We need a pin that carries one eye of an air cylinder; the same pin should serve both ends. The cylinder swings a robot's arms and reverses at every stroke.

Measure from the seat face. The eye's centre is 28.5 mm out; the eye is 19 mm wide with a 14 mm bore, and it must turn freely and come off for service. At the lower end, the seat is a machined 30 mm boss on an aluminium casting, tapped M12 for 33 mm. At the upper end, it is a 12 mm thick iron rim with a 12.4 mm slot. There the pin is moved along the slot and fixed again with spanners.

The cylinder pushes up to 1,570 N across the pin. The air carries oil mist. We use 800 a year.

The eye stands well off its seat, so the load tips the pin: 1,570 N × 28.5 mm = 45 N m. A thread alone shouldn't take that reversing moment. I give the pin a broad collar and let preload hold it. At 40 N m the M12 thread pulls about 40 / (0.2 × 0.012) = 16.7 kN, and a 24 mm collar then stays seated up to about 16.7 kN × 12 mm / 4 = 50 N m.

The collar is the hexagon of the bar itself, 24 mm across flats and 18.8 mm long, so turning leaves the spanner flats for nothing. The 13.94 mm journal sees 1,570 × 9.7 / 266 = 57 MPa. The preload puts more on the 9.4 mm relief behind the collar, 16,700 / 69 = 242 MPa, which C45 takes.

The journal has 19.4 mm up to the groove of a 10 mm retaining clip, which gives the eye 0.4 mm play. The 30 mm thread fits the tapped boss, and also passes the rim with room for a washer and a self-locking nut. The relief lets the collar seat fully. Zinc plating protects it.

The part in build123d (millimetres):

```python
"""Pivot pin."""

import math
from build123d import *

Z = Vector(0, 0, 1)
CUT = Mode.SUBTRACT
PIN_D, PIN_THREAD, PIN_COLLAR, PIN_JOURNAL, PIN_END, PIN_AF = 14, 30, 18.8, 19.4, 4, 24


def polar(r, angle):
    return r * math.cos(math.radians(angle)), r * math.sin(math.radians(angle))


def outline(corners, plane=Plane.XY):
    """A sketch through corners (u, v), or (u, v, radius) where they are rounded."""
    if sum(a[0] * b[1] - a[1] * b[0] for a, b in zip(corners, corners[1:] + corners[:1])) < 0:
        corners = corners[::-1]
    with BuildSketch(plane) as sketch:
        Polygon(*[c[:2] for c in corners], align=None)
        for u, v, radius in (c for c in corners if len(c) == 3 and c[2]):
            fillet(sketch.vertices().sort_by_distance((u, v, 0))[0], radius)
    return sketch.sketch


def oblong(u0, u1, v0, v1, radius=0):
    return [(u0, v0, radius), (u1, v0, radius), (u1, v1, radius), (u0, v1, radius)]


def prism(corners, plane, length, mode=Mode.ADD):
    return extrude(outline(corners, plane), amount=length, dir=plane.z_dir, mode=mode)


def turned(profile, at=(0, 0, 0), way=Z, mode=Mode.ADD):
    """A body of revolution through (radius, length) corners, from at along way."""
    axes = Plane(at, z_dir=way)
    corners = list(dict.fromkeys([(0, profile[0][1]), *profile, (0, profile[-1][1])]))
    return revolve(outline(corners, Plane(at, axes.x_dir, -axes.y_dir)), Axis(at, way), mode=mode)


def hexagon(af, start, end, mode=Mode.ADD):
    prism([polar(af / math.sqrt(3), a) for a in range(0, 360, 60)], Plane.XY.offset(start), end - start, mode)


PIN_GROOVE = PIN_COLLAR + PIN_JOURNAL
PIN_TAIL = [(4.8, -PIN_THREAD), (6, 1.2 - PIN_THREAD), (6, 0)]
PIN_NOSE = [(PIN_D / 2 - 0.03, PIN_COLLAR), (PIN_D / 2 - 0.03, PIN_GROOVE + PIN_END - 0.8), (PIN_D / 2 - 0.8, PIN_GROOVE + PIN_END)]
PIN_RELIEF, PIN_CLIP_SEAT = (9.4, -3, 0), (10, PIN_GROOVE, PIN_GROOVE + 1.25)  # diameter, from, to


def groove(d, start, end, at=(0, 0, 0), way=Z):
    axes = Plane(at, z_dir=way)
    revolve(outline(oblong(d / 2, d, start, end), Plane(at, axes.x_dir, -axes.y_dir)), Axis(at, way), mode=CUT)


with BuildPart() as pin:
    turned(PIN_TAIL + PIN_NOSE)
    groove(*PIN_RELIEF)
    groove(*PIN_CLIP_SEAT)
    hexagon(PIN_AF, 0, PIN_COLLAR)

result = pin.part
```
